The shoulder of our serving robot is a clamp block full of screws, and it should look like a smooth ball. Design that cover, one shape for both sides; 120 a year.

Measure from a point on the shoulder's level axis. The block is 48 mm wide and 44 mm high about it, and reaches from 18 mm inboard to 34 mm outboard. Four M5 screw heads stand out 5 mm more, 18 mm fore and aft and 15 mm up and down. Under the block, 11 to 16 mm inboard, hangs a lip 22 mm wide and 6 mm high.

Inboard is the torso's end wall, 104 mm across, from 16 to 18.2 mm, with a 90 mm hole. The torso comes in a front and a rear half, which close on the shoulder's axis after your part is on. It goes on from outboard, past an arm already in place: a vertical 25 mm tube, 14 mm outboard, with a 50 mm sleeve from 25 mm below the axis down.

Guests may push here with 60 N. No fasteners should show.

The screw heads' outer corners lie about 48 mm from the centre. A ball of 51 mm radius with a 2.2 mm wall clears them by 1 mm and sits just within the 104 mm end wall.

No screw is needed to hold it. An 88.4 mm neck passes the torso's 90 mm hole and ends in a 95 mm flange, 2 mm thick. The two torso halves close round the neck and trap it, with 0.2 mm of air on each side of the wall.

Slots below, 50.4 mm wide for the sleeve and 25.4 mm for the tube and the lip, are open toward the torso, so the cap slides on past the arm. Ribs and a floor inside form a pocket 0.2 mm clear of the block. They stop the cap from turning and pass a push on.

Flange, ribs and ball undercut each other, so it is printed in nylon powder. It is symmetrical fore and aft, and fits either side.

The model, in build123d:

```python
"""Shoulder cap. About the ball's centre; +y is toward the torso. It slides on from outside, over the block and its screws."""

import math
from build123d import *

WALL = 2.2  # printed shells
SEAM = 0.2  # between two shells
SHOULDER_Y = 174
SHOULDER_R = 51
SOCKET_Y = 158
CAP_NECK_R = 44.2
CAP_FLANGE = (47.5, 2)
CAP_BORE_R = 42.5
ARM_Y = 188
UPPER_ARM_D = 50
SIDES = (-1, 1)
TUBE_D = 25
BLOCK_W = 48
BLOCK_H = 44
CUT = Mode.SUBTRACT
Y = Vector(0, 1, 0)
Z = Vector(0, 0, 1)


def rod(a, b, d):
    """A cylinder from point a to point b."""
    return Solid.make_cylinder(d / 2, (Vector(b) - Vector(a)).length, Plane(a, z_dir=Vector(b) - Vector(a)))


def block(xs, ys, zs):
    """A box between two values on each axis."""
    return Solid.make_box(*(abs(v[1] - v[0]) for v in (xs, ys, zs)), Plane((min(xs), min(ys), min(zs))))


def ball(centre, r, axis=Y, seam=-Z):
    return Solid.make_sphere(r, Plane(centre, seam, axis))


def rounded(corners, closed=True):
    """Lines through the corners (x, y, radius), each corner rounded: a face, or a wire if it is open."""
    points, edges, ends = [Vector(c[0], c[1]) for c in corners], [], []
    for k, p in enumerate(points):
        r = corners[k][2] if len(corners[k]) > 2 else 0
        if r:
            a, b = (points[k - 1] - p).normalized(), (points[(k + 1) % len(points)] - p).normalized()
            half = math.radians(a.get_angle(b)) / 2
            ends.append((p + a * (r / math.tan(half)), p + (a + b).normalized() * (r / math.sin(half) - r), p + b * (r / math.tan(half))))
        else:
            ends.append((p, p, p))
    for k, (first, middle, last) in enumerate(ends):
        if first != last:
            edges.append(Edge.make_three_point_arc(first, middle, last))
        if (closed or k + 1 < len(ends)) and (last - ends[(k + 1) % len(ends)][0]).length > 1e-6:
            edges.append(Edge.make_line(last, ends[(k + 1) % len(ends)][0]))
    if not closed:
        return Wire(edges)
    face = Face(Wire(edges))
    return face if face.normal_at().Z > 0 else -face


def turned(section):
    """A body of revolution about z from its half section (r, z, radius)."""
    with BuildPart() as body:
        with BuildSketch(Plane.XZ):
            add(rounded(section))
        revolve(axis=Axis.Z)
    return body.part


tube_y, face, floor = SHOULDER_Y - ARM_Y, SHOULDER_Y - SOCKET_Y - SEAM, -BLOCK_H / 2 - SEAM
inside, (rim, rim_t) = face + WALL + 2 * SEAM, CAP_FLANGE
with BuildPart() as room:  # its ribs make a pocket round the block
    add(ball((0, 0, 0), SHOULDER_R - WALL, Y, Z))
    add(block((-99, 99), (face - WALL, 99), (-99, 99)), mode=CUT)
    add(rod(Y * (face - 2 * WALL), Y * face, 2 * CAP_BORE_R))
    add(block((-99, 99), (-99, 99), (floor, floor - WALL)), mode=CUT)
    for s in SIDES:
        add([block((s * (BLOCK_W / 2 + SEAM), s * 99), (-99, 99), (3, 5)), block((s * 14, s * 16), (-99, 99), (BLOCK_H / 2 + SEAM, 99))], mode=CUT)
with BuildPart() as cap:
    add(ball((0, 0, 0), SHOULDER_R, Y, Z))
    add(block((-99, 99), (face, 99), (-99, 99)), mode=CUT)
    add(room.part, mode=CUT)
    add(Plane((0, 0, 0), -Z, Y) * turned([(CAP_BORE_R, face), (CAP_NECK_R, face), (CAP_NECK_R, inside), (rim, inside), (rim, inside + rim_t), (CAP_BORE_R, inside + rim_t)]))
    for d, top in ((UPPER_ARM_D, floor - WALL - 0.1), (TUBE_D, floor + 1)):  # open toward the torso
        with BuildSketch(Plane.XY.offset(top)):
            with Locations((0, tube_y + SHOULDER_R)):
                SlotCenterToCenter(2 * SHOULDER_R, d + 2 * SEAM, rotation=90)
        extrude(amount=-SHOULDER_R, mode=CUT)

result = cap.part
```
